Between the two stacked chamber housings of a wafer rinser dryer a gap of 139 mm shows at the front. This part covers most of its width; a separate plate closes the rest, from 133 mm left of the machine's middle outward.

Heights count from the lower housing's top. The part sits on the front edge of a cheek plate, which is 10 mm thick, reaches from 3 to 113 mm high and ends 18 mm ahead of the posts. The cheek's outer face is 194 mm right of the middle. The post's inner face is at 196 mm as drawn. The slit between them comes out 1 to 4 mm wide, as the welded frame varies, and should be hidden.

The lower housing's front brow is 48 mm ahead of the posts; stay behind it. The upper housing, 49 kg, is slid in from the front over this part's top edge. Splashes of water occur. 150 a year.

This is a cover that also has to bear a housing sliding over it. It is a flat polypropylene plate, 335 × 136 × 10 mm, routed and hot-gas welded to the cheek and to the neighbouring plate. Polypropylene takes the splashes.

The plate starts 3 mm above the lower housing, so it does not scrape when the spacer is pushed in, and ends at 139 mm, level with the upper housing's underside. That closes the view and gives the housing an edge to slide on. Hot-gas beads fuse only the corners of the cheek's square edge, not its whole 10 mm. With all the weight over the cheek, and one bead of 3 mm throat down its inner side, the shear in the weld would be 481 N / (110 × 3 mm²) = 1.5 MPa, which is little for polypropylene that yields at about 30 MPa.

To the right it ends 202 mm from the middle, 8 mm past the cheek. Seen from the front, it laps the post by 4 mm even at the widest slit. A plate that ended at the post's inner face as drawn, 2 mm past the cheek, would hide a slit of 2 mm at most; one of 4 mm would stay open by 2 mm. It can lap the post because it stands 18 mm ahead of it.

Its face is 28 mm ahead of the posts, 20 mm behind the brow.

The model, in build123d:

```python
"""Spacer front, modelled lying flat.

x runs to the right from the machine's middle, y up from the plate's lower edge, which is 3 above the lower housing's top,
and z forward from the cheek's front edge.
"""

from build123d import *

UP = (Align.CENTER, Align.CENTER, Align.MIN)
PP = 10
INNER = 196  # half the room between the uprights
DECK_TOP = 845
HEAD_Z = (DECK_TOP, 1384)  # undersides of the lower and the upper head
HEAD_H = 400
SPACER_SEAM = -133
SPACER_LAP = 6  # past the upright's inner face as drawn, so that the slit beside the cheek is hidden even at 4 wide
SPACER_Z = HEAD_Z[0] + HEAD_H + 3


def rect(x0, x1, y0, y1, r=0):
    return [(x0, y0, r), (x1, y0, r), (x1, y1, r), (x0, y1, r)]


def outline(corners):
    """A sketch through corners (x, y) or (x, y, radius)."""
    if sum(a[0] * b[1] - b[0] * a[1] for a, b in zip(corners, [*corners[1:], corners[0]])) < 0:
        corners = corners[::-1]
    with BuildSketch() as sketch:
        Polygon(*[c[:2] for c in corners], align=None)
        for x, y, r in [c for c in corners if len(c) > 2 and c[2]]:
            fillet(sketch.vertices().sort_by_distance((x, y, 0))[0], r)
    return sketch.sketch


def level(points, z):
    return [(x, y, z) for x, y in points]


def drill(places, d, depth, along=(0, 0, -1), mode=Mode.SUBTRACT):
    with Locations(*[Plane(p, z_dir=along).location for p in places]):
        Cylinder(d / 2, depth, align=UP, mode=mode)


def pad(corners, z0, z1, mode=Mode.ADD):
    extrude(Plane.XY.offset(z0) * outline(corners), amount=z1 - z0, mode=mode)


def plate(corners, t, *holes, windows=()):
    """A flat piece from z = 0 to t; holes are (diameter, places)."""
    with BuildPart() as piece:
        pad(corners, 0, t)
        if windows:
            extrude(Sketch([outline(window).face() for window in windows]), amount=t, mode=Mode.SUBTRACT)
        for d, places in holes:
            drill(level(places, t), d, t)
    return piece.part


result = plate(rect(SPACER_SEAM, INNER + SPACER_LAP, 0, HEAD_Z[1] - SPACER_Z), PP)
```
